Under the tube rack of a fraction collector lies a removable tray that must hold the contents of ten broken 12 mL tubes, buffers and dilute acids included, and locate the rack. From its centre, it sits between side plates at x ±173 on a flat deck that runs from its front edge at y -122 back to a wall at y 120, over two conical pins at x ±110, y 0, each 6 mm across at the deck and 1.3 mm high with 45 degree flanks; the rack's floor is 330 x 224 mm with 21 mm corner radii and stands on four screw heads 1.65 mm high at x ±154, y ±102. The loaded rack weighs up to 60 N; users draw the tray out forwards and may put it back either way round, and 300 are wanted each year.

A shallow basin of this size at 300 a year suits vacuum forming over one simple tool. Polypropylene resists the buffers and acids; I make it 1.8 mm thick; the sloping walls are drawn at 2.1 mm, but forming stretches them thinner.

The tray is 345 x 239 x 11 mm, so the side plates guide its rim with 0.5 mm a side, and it clears the wall behind by 0.5 mm. Walls with 10 degrees of draft release from the tool and centre the rack's floor, leaving about 0.8 mm round it. Empty, the basin holds some 0.7 L against the 0.12 L asked.

Formed plastic shrinks, so two separate sockets might miss the pins. One straight bead, 260 mm between its end centres, drops over both and fixes only the front-to-back position. It is 6.4 mm wide at the deck, 0.2 mm wider than the pins on each side, and 1.5 mm high. Inside, its top lies 0.15 mm under the rack's floor while that is flat. Loaded, the floor sags further: it is 1.5 mm stainless steel, 308 mm between the screw heads, and some 50 N spread over it bends it by 5 x 50 x 308³ / (384 x 193,000 x 63) = 1.6 mm with free ends, or a fifth of that, 0.3 mm, with its ends held fast. So the heads bear its corners and the bead its middle, which does no harm, as the bead stands on the deck along both sides. The shape is symmetrical and fits either way round.

CAD program (CadQuery, mm):

```python
"""Tray. Fits either way round: the side plates guide its rim, and its bead drops over the pins."""

import math
import cadquery as cq

TRAY_W, TRAY_D, TRAY_R, TRAY_H, TRAY_T, TRAY_RIM, TRAY_DRAFT, TRAY_FILLET = 345, 239, 28, 11, 1.8, 7, 10, 2
BEAD_L = 260
BEAD_H = 1.5
PIN_D = 6
PIN_TAPER = 45
PIN_PLAY = 0.2


def rounded_rect(width, depth, radius):
    return cq.Sketch().rect(width, depth).vertices().fillet(radius)


def tray_mould(inset):
    """The basin, grown inward from the tray's underside by inset; it reaches up to the rim."""
    grow = TRAY_T - inset - TRAY_RIM
    basin = (
        cq.Workplane("XY", origin=(0, 0, inset))
        .placeSketch(rounded_rect(TRAY_W + 2 * grow, TRAY_D + 2 * grow, TRAY_R + grow))
        .extrude(TRAY_H - TRAY_T, taper=-TRAY_DRAFT)
        .faces("<Z")
        .edges()
        .fillet(TRAY_FILLET + TRAY_T - inset)
    )
    # the bead over the locating pins
    bead_w = PIN_D + 2 * PIN_PLAY + 2 * inset * math.tan(math.radians(45 - PIN_TAPER / 2))
    bead = (
        cq.Workplane("XY", origin=(0, 0, inset))
        .slot2D(BEAD_L + bead_w, bead_w)
        .extrude(BEAD_H, taper=PIN_TAPER)
    )
    return basin.cut(bead)


rim = (
    cq.Workplane("XY", origin=(0, 0, TRAY_H - TRAY_T))
    .placeSketch(rounded_rect(TRAY_W, TRAY_D, TRAY_R))
    .extrude(TRAY_T)
)
tray = tray_mould(0).union(rim).cut(tray_mould(TRAY_T))
mouth = tray.faces(">Z").val().innerWires()[0]
tray = tray.newObject(mouth.Edges()).fillet(TRAY_T)

result = tray
```
